A toy dinosaur's arm turns on the end of a flat bar, 14 mm wide and 3 thick, and something has to stop it from coming off. Near its end the bar has a neck 6 wide, 3 thick and 2.9 long, centred on the bar's axis, and outside that a head of the full 14 mm. The arm's eye is a 14 mm round hole, just inside the neck. A child who pulls the claw outward with 10 N, 56 mm from the bar, pries the arm against this part with about 32 N near its edge, in any direction round the bar. The customer must be able to fit and remove it by hand, without tools or glue. Make 80,000 a year.

A C-shaped disc pushed over the neck from the side needs no tool, and the bar's head then holds it. I cut it by laser from 3 mm plywood, which is a light press in the 2.9 mm neck. But the sheet comes from 2.8 to 3.2 mm thick. The thinnest is 0.1 mm loose there, and the bumps in the slot hold it; the thickest is 0.3 mm over, too much to count on a hand to press in. So these discs must be cut from sheet that gauges 3.0 mm at most.

The disc is 19.4 mm across, so it covers the rim of the 14 mm eye by 2.7 mm all round, except at its slot. The slot is 5.92 wide on the 6 mm neck, with a small bump on each flank for grip. It ends 1.5 mm past the centre, half the bar's thickness, so the disc sits centred. Its mouth has 3 mm radii, which lead it on to the neck.

The two legs beside the slot are weakest. If one of them takes all 32 N at its tip, 4.6 mm from the bar's head, it sees 32 × 4.6/10 = 15 MPa. Thin three-ply birch bears about 60 MPa along its face grain, but only about 10 across it, where the leg would break. So the face grain must run along the slot, and the cutting layout must say so. The rim beyond the ends of the bar's head then bends across the grain, but sees only 32 × 2.7/19 = 5 MPa.

The model, in CadQuery:

```python
"""Arm key."""

from math import sqrt
import cadquery as cq

PLY = 3
GRIP = 0.08  # slots and mortises are this much under size
NIB, NIB_R = 0.15, 2  # a bump on each flank crushes, and takes up the scatter of the cut
BAR_NECK = 6
RADIUS = 9.7

root = PLY / 2
ease = 3  # radius at the mouth of the slot
half = (BAR_NECK - GRIP) / 2

# centre of the right mouth radius, and where it runs into the rim
ease_x = half + ease
ease_y = -sqrt((RADIUS - ease) ** 2 - ease_x ** 2)
rim_x = ease_x * RADIUS / (RADIUS - ease)
rim_y = ease_y * RADIUS / (RADIUS - ease)

# the bumps sit halfway down the straight flanks
nib_y = (root + ease_y) / 2
nib_half = sqrt(2 * NIB_R * NIB - NIB ** 2)
crest = half - NIB

result = (
    cq.Workplane("XY", origin=(0, 0, -PLY / 2))
    .moveTo(-half, root)
    .lineTo(half, root)
    # right flank
    .lineTo(half, nib_y + nib_half)
    .threePointArc((crest, nib_y), (half, nib_y - nib_half))
    .lineTo(half, ease_y)
    .threePointArc((ease_x, ease_y - ease), (rim_x, rim_y))
    # rim
    .threePointArc((0, RADIUS), (-rim_x, rim_y))
    # left flank
    .threePointArc((-ease_x, ease_y - ease), (-half, ease_y))
    .lineTo(-half, nib_y - nib_half)
    .threePointArc((-crest, nib_y), (-half, nib_y + nib_half))
    .close()
    .extrude(PLY)
)
```
